Four of these hang a drone's camera mount from its body and keep rotor vibration, from 50 Hz up, out of the picture. 80,000 a year, outdoors, summer and winter.

Each joins two thin metal eyes on one axis, which leans 28 degrees from upright. Both eyes are 2.4 mm thick with a 7 mm hole, and their mid-planes are 21 mm apart. The upper eye belongs to the body, the lower one to the mount.

Mount and camera weigh about 1.06 kg, so each damper is pulled with 2.6 N at rest and 7.8 N at 3 g. A safety pin runs down the axis: its top, 4.1 mm thick, must be gripped at the upper end, and its 2.4 mm shank must hang free below. Fit and replace by hand.

Silicone stays soft in the cold, which is when a stiffer rubber would start to pass vibration on. The part is compression moulded, parted along its axis, with a core pin for the bore.

It holds itself. At each end a 7 mm neck fills the eye, between shoulders about 11 mm across that overlap the metal by 2 mm all round. The outer shoulder tapers to 6.8 mm, so the end can be pulled through the 7 mm hole by hand.

Between the eyes the body swells from 8.8 to 12.8 mm. The 4 mm bore makes it a hollow barrel, which gives both along its axis and sideways. The same bore grips the safety pin's 4.1 mm top and leaves 0.8 mm round its shank, so the pin does not short-circuit the rubber.

Both ends are alike, so it cannot be fitted upside down. Its stiffness is to be tested with the real camera.

The model, in FreeCAD:

```python
"""Damper."""

import math

import FreeCAD as App
import Part
from FreeCAD import Vector

DAMPER_L = 21
DAMPER_EYE = 2.4


def flip(p):
    """The same point at the other end of the damper."""
    return Vector(p.x, p.y, DAMPER_L - p.z)


neck = DAMPER_EYE / 2
half = [(2, -neck - 2.2), (3.4, -neck - 2.2), (5.4, -neck - 1.2), (5.4, -neck), (3.5, -neck), (3.5, neck), (5.5, neck),
        (5.5, neck + 1.2), (4.4, neck + 2.4)]

# The flank meets the body, radius 6.4, at z 8.5 with a rounding of 4
body_r, shoulder_z, r = 6.4, 8.5, 4
turn = math.atan2(body_r - half[-1][0], shoulder_z - half[-1][1])
reach = r * math.tan(turn / 2)
start, middle, end = [Vector(body_r - r + r * math.cos(a), 0, shoulder_z + reach - r * math.sin(a))
                      for a in (turn, turn / 2, 0)]

# The half section (radius, z) of a round piece
lower = [Vector(x, 0, z) for x, z in half] + [start]
upper = [flip(p) for p in reversed(lower)]
edges = Part.makePolygon(lower).Edges
edges.append(Part.Arc(start, middle, end).toShape())
edges.append(Part.LineSegment(end, flip(end)).toShape())
edges.append(Part.Arc(flip(end), flip(middle), flip(start)).toShape())
edges += Part.makePolygon(upper).Edges
edges.append(Part.LineSegment(upper[-1], lower[0]).toShape())
profile = Part.Face(Part.Wire(edges))

damper = profile.revolve(Vector(0, 0, 0), Vector(0, 0, 1), 360)

result = damper
Part.show(result)
```
